- Carries the induced current in the rotor of a two-pole induction motor: 4.5 kW, 2.4 N·m, 18,000 rpm before slip.
- The rotor's iron stack is 116 mm long and 39.3 mm across. It has 18 closed slots from radius 14 to 19 mm, with 2.7 mm parallel teeth between them and 1 mm corners, twisted by 15° from end to end.
- The shaft is 25 mm across ahead of the stack and 20.5 mm behind it. There is 20 mm of free length at each end.
- The finished rotor has to pass endways through a 40 mm bore.
- Price comes before efficiency, provided that the motor still turns at 15,000 rpm at full load.
- Volume: 3,000 a year.

Twisted, closed slots cannot take loose bars, so the cage is die-cast through the stack: 18 bars and two end rings in one shot.

I choose A380 for price, since any die caster runs it. It conducts much worse than pure aluminium. I estimate 7% slip at full load, or 16,700 rpm, still above the limit. The cost is 0.07 / 0.93 × 4,500 = 340 W of heat in the rotor, so long runs at full power must be tested.

With 18 bars and two poles, a ring carries 1 / (2 sin 10°) = 2.9 times the current of a bar. A bar has about 14.5 mm², so a ring needs 42 mm² to run no hotter. At 12 mm long, 39 mm outside and 26.5 mm inside it has about 67 mm².

The 39 mm passes the 40 mm bore, and the 26.5 mm clears the shaft. The rings have 3° of draft to leave the die.

The part in CadQuery (millimetres):

```python
"""Cage."""

import cadquery as cq
from math import cos, radians, tan

CORE_L = 116
SLOTS = 24
BARS, ROTOR_TOOTH, BAR_FOOT, BAR_TOP, BAR_R, SKEW = 18, 2.7, 14, 19, 1, 360 / SLOTS
RING_L, RING_D, RING_BORE, RING_DRAFT = 12, 39, 26.5, 3


def between_teeth(count, tooth, inner, outer):
    """The corners of a slot between parallel teeth."""
    half = radians(180 / count)
    side = [(x, x * tan(half) - tooth / 2 / cos(half)) for x in (outer, inner)]
    return side + [(x, -y) for x, y in side[::-1]]


def skewed_bar():
    corners = between_teeth(BARS, ROTOR_TOOTH, BAR_FOOT, BAR_TOP)
    bar = cq.Sketch().polygon(corners + corners[:1]).vertices().fillet(BAR_R)
    return cq.Workplane("XY").placeSketch(bar).twistExtrude(CORE_L, SKEW)


def end_rings():
    draft = RING_L * tan(radians(RING_DRAFT))
    return (
        cq.Workplane("XZ")
        .polyline([
            (RING_BORE / 2, 0),
            (RING_D / 2, 0),
            (RING_D / 2 - draft, -RING_L),
            (RING_BORE / 2 + draft, -RING_L),
        ])
        .close()
        .revolve(360, (0, 0, 0), (0, 1, 0))
        .mirror("XY", (0, 0, CORE_L / 2), union=True)
    )


cage = end_rings()
bar = skewed_bar()
for i in range(BARS):
    cage = cage.union(bar.rotate((0, 0, 0), (0, 0, 1), i * 360 / BARS))

result = cage
```
